The back of a robot's housing, 926 wide and 406 high with its upper corners cut by 49, needs a removable panel that carries the controls; a welded frame behind it has ten M4 threads. From the middle and the lower edge, these lie 102 and 362 to either side at a height of 397, 110 and 326 at 234, and 326 at 35. Seen from behind the robot, the panel holds 22 mm devices at 355 (280 to both sides, 200 and 238 right, 215 left), a display of 170 x 106 at 322, a charging plate with a body of 100 x 40 at 100, and a 60 mm fan and speaker at 340, 145 to either side. The display's screws stand 182 x 90 apart, the charging plate's two 140, the fan's and the speaker's 50 x 50. Battery packs with faces 112 wide, up to 344 high, slide out 393 to either side without the panel coming off. The electronics behind need air, and fingers must stay out. 400 a year.

The frame behind gives the stiffness, so the panel is one flat sheet of 2 mm DC01, laser-cut with every opening in a single pass and powder-coated. Folded edges would only get in the frame's way.

The battery openings are 114 wide and run out through the lower edge, so a pack's face goes in with 1 mm at each side. A strip 13 wide stays outside each and keeps the housing's outline whole. On the frame's ten threads alone it would hang free for 345: 1 N at its foot would bend it out by some 7.5 mm, so it could catch a sleeve or a pack. Each strip therefore has two 4.5 holes, 7 from its outer edge at heights of 20 and 180. Button heads 7.6 wide stay 3 clear of a pack's face there. The frame's designer is asked for four more M4 threads behind these holes, 456 to either side of the middle.

2 mm of sheet holds too few turns of an M4 thread, so the charging plate gets two 5.4 holes for pressed-in nuts. The display's four screws are centred only 5.5 from the edge of its opening, though, and a pressed M4 nut wants about 7: the edge would bulge and the nut could turn. These four therefore have 4.5 holes, with loose M4 lock nuts behind and screws 12 long; the nuts are held with a spanner while the panel is off. The 22 mm devices have 22.3 holes.

Fan and speaker each lie behind five slots, and two fields of twelve more let air through lower down. All slots are 44 x 4: long enough for the air, too narrow for a finger.

The model, in CadQuery:

```python
"""Rear panel. z counts from the floor, 150 below the lower edge. The outer face looks along +y, so +x is on the left from behind."""

import math
import cadquery as cq

DECK_Z = 150
HOOD_X = 463
HOOD_Z = 556
HOOD_CHAMFER = 49
PANEL_T = 2
REAR_SCREWS = [(s * x, z) for s in (1, -1) for x, z in ((102, 547), (362, 547), (326, 185), (326, 384), (110, 384), (456, 170), (456, 330))]  # the last two hold the strips outside the battery openings
PACK_X = 393
PACK_SCREWS = [(368, 486), (418, 486)]
BUTTON_Z, STOP_BUTTON_X, RESET_X, RELEASE_X, ISOLATOR_X = 505, 280, -200, -238, 215
DISPLAY_Z, DISPLAY_SIZE, DISPLAY_SCREWS = 472, (170, 106), (182, 90)
FAN_AT, SPEAKER_AT, GRILLE_PITCH = (145, 490), (-145, 490), 50
CHARGE_Z = 250
CHARGE_SIZE = (120, 60)
CHARGE_PITCH = 140
CLEAR = {3: 3.4, 4: 4.5, 5: 5.5, 6: 6.6, 8: 9}
CLINCH_D = 5.4


def grid(a, b, about=(0, 0)):
    """The corners of a rectangular hole pattern."""
    return [(about[0] + i * a / 2, about[1] + j * b / 2) for i in (-1, 1) for j in (-1, 1)]


def ears(centre, pitch):
    return [(centre[0] + s * pitch / 2, centre[1]) for s in (-1, 1)]


def opening(width, height, z, r):
    """A cutter for a rounded rectangular opening on the centre line."""
    return cq.Workplane("XZ", origin=(0, 0, z)).rect(width, height).extrude(-PANEL_T).edges("|Y").fillet(r)


DISPLAY_HOLES, CHARGE_NUTS = grid(*DISPLAY_SCREWS, (0, DISPLAY_Z)), ears((0, CHARGE_Z), CHARGE_PITCH)


def gable(inset, z0=DECK_Z):
    """The housing's outline from the front, drawn in by inset."""
    x, z, c = HOOD_X - inset, HOOD_Z - inset, HOOD_CHAMFER - inset * (2 - math.sqrt(2))
    return [(x, z0), (x, z - c), (x - c, z), (c - x, z), (-x, z - c), (-x, z0)]


PACK_TOP = PACK_SCREWS[0][1] + 9

panel = (
    cq.Workplane("XZ")
    .polyline(gable(0)).close()
    .extrude(-PANEL_T)
    .pushPoints([(s * PACK_X, (DECK_Z + PACK_TOP) / 2) for s in (1, -1)])
    .rect(2 * 57, PACK_TOP - DECK_Z)
    .cutBlind(-PANEL_T)
    .pushPoints(REAR_SCREWS)
    .circle(CLEAR[4] / 2)
    .cutBlind(-PANEL_T)
    .pushPoints([(x, BUTTON_Z) for x in (STOP_BUTTON_X, -STOP_BUTTON_X, RESET_X, RELEASE_X, ISOLATOR_X)])
    .circle(22.3 / 2)
    .cutBlind(-PANEL_T)
    .cut(opening(DISPLAY_SIZE[0] + 1, DISPLAY_SIZE[1] + 1, DISPLAY_Z, 1))
    .cut(opening(CHARGE_SIZE[0] - 19, CHARGE_SIZE[1] - 19, CHARGE_Z, 1))
    .pushPoints(DISPLAY_HOLES)  # for loose lock nuts: the opening's edge is too near for pressed ones
    .circle(CLEAR[4] / 2)
    .cutBlind(-PANEL_T)
    .pushPoints(CHARGE_NUTS)
    .circle(CLINCH_D / 2)
    .cutBlind(-PANEL_T)
)

for centre in (FAN_AT, SPEAKER_AT):
    panel = (
        panel
        .pushPoints(grid(GRILLE_PITCH, GRILLE_PITCH, centre))
        .circle(CLEAR[4] / 2)
        .cutBlind(-PANEL_T)
        .pushPoints([(centre[0], centre[1] + 7 * i) for i in range(-2, 3)])
        .slot2D(44, 4)
        .cutBlind(-PANEL_T)
    )

panel = (
    panel
    .pushPoints([(x + 9 * (i - 5.5), 440) for x in (-245, 245) for i in range(12)])
    .slot2D(44, 4, 90)
    .cutBlind(-PANEL_T)
)

result = panel
```
